A servo motor in a robot's forearm drives a hollow shaft beside it through a toothed belt, one to one, and needs its pulley. The belt is HTD 5M, 9 mm wide with 72 teeth, and runs to a 30-tooth pulley 105 mm away. From the motor's flange face as datum, the belt's middle lies at 41 mm, but the motor shaft, 14 mm thick with a 5 mm key and an M5 centre thread, starts from a 20 mm shoulder at 4 mm and ends at 30 mm. A casting wall faces the shaft's end at 52 mm, relieved to 54 mm within 9 mm of the axis. The pulley passes 4.1 Nm at peak and turns at up to 4100 rev/min. The belt goes on once the pulley sits on the shaft. One per robot, 300 a year.

The belt runs beyond the end of the shaft, so the pulley is a sleeve with its toothed rim overhanging. The hub starts at 4 mm and grips the shaft up to its end; the rim lies between 35 and 47 mm. The peak pull is 4.1 / 0.0239 = 170 N, which a 28 mm hub carries easily. The keyway leaves 4.7 mm of wall.

Aluminium 6061-T6 is enough for that pull and keeps the fast-turning mass low. The blank is turned, then thirty 5M grooves are milled, 2.2 mm deep with a 1.6 mm root radius.

The rim is 12 mm wide, 1.5 mm more than the belt on each side. Only the motor side has a flange. The front stays open, so the cutter can run out and the belt can slide on. A thin disc under a screw in the shaft's M5 thread can then close it, and a low screw head still clears the wall.

CAD program (CadQuery, mm):

```python
"""A4 motor pulley."""

import math
import cadquery as cq


def polar(r, angle, centre=(0, 0)):
    return centre[0] + r * math.cos(math.radians(angle)), centre[1] + r * math.sin(math.radians(angle))


ARM_REAR = -133
BELT_PITCH = 5
REAR_TEETH = 30
PITCH_LINE = 0.57


def pulley_r(teeth):
    return round(teeth * BELT_PITCH / math.tau - PITCH_LINE, 2)


ROLL_RIM = (-110, -98)
MOTOR_FACE = ARM_REAR - 12

GROOVE_R, GROOVE_DEPTH, GROOVE_FLARE, TIP_R = 1.6, 2.2, 8, 0.5  # HTD 5M


def belt_groove(teeth, start, end):
    """The groove on +x, from tip to tip: a round root and flared flanks, which are rounded into the rim."""
    r = pulley_r(teeth)
    root = r - GROOVE_DEPTH + GROOVE_R
    angle = GROOVE_FLARE + math.degrees(math.asin((GROOVE_R + TIP_R - root * math.sin(math.radians(GROOVE_FLARE))) / (r - TIP_R)))
    centre = polar(r - TIP_R, angle)
    tip = polar(r, angle)
    middle = polar(TIP_R, (angle + GROOVE_FLARE - 90) / 2, centre)
    brow = polar(TIP_R, GROOVE_FLARE - 90, centre)
    foot = polar(GROOVE_R, GROOVE_FLARE + 90, (root, 0))
    return (
        cq.Workplane("XY", origin=(0, 0, start))
        .moveTo(*tip)
        .threePointArc(middle, brow)
        .lineTo(*foot)
        .threePointArc((r - GROOVE_DEPTH, 0), (foot[0], -foot[1]))
        .lineTo(brow[0], -brow[1])
        .threePointArc((middle[0], -middle[1]), (tip[0], -tip[1]))
        .lineTo(r + 2, 0)
        .close()
        .extrude(end - start)
    )


bore, hub_r, start, key, rise = 14, 14, 4, 5, 2.3
rim = [z - MOTOR_FACE for z in ROLL_RIM]
end = rim[1]
r = pulley_r(REAR_TEETH)
chamfer = 0.3

body = (
    cq.Workplane("XZ")
    .polyline([
        (bore / 2, start + chamfer),
        (bore / 2 + chamfer, start),
        (hub_r, start),
        (hub_r, rim[0] - 1.2),
        (r + 2.5, rim[0] - 1.2),
        (r + 2.5, rim[0]),
        (r, rim[0]),
        (r, end),
        (bore / 2 + chamfer, end),
        (bore / 2, end - chamfer),
    ])
    .close()
    .revolve(360, (0, 0), (0, 1))
)

gap = belt_groove(REAR_TEETH, *rim).val()
gaps = cq.Workplane("XY").polarArray(0, 0, 360, REAR_TEETH).eachpoint(lambda loc: gap.moved(loc))

keyway = cq.Workplane("XY", origin=(0, 0, start)).box(bore / 2 + rise, key, end - start, centered=(False, True, False))

result = body.cut(gaps).cut(keyway)
```
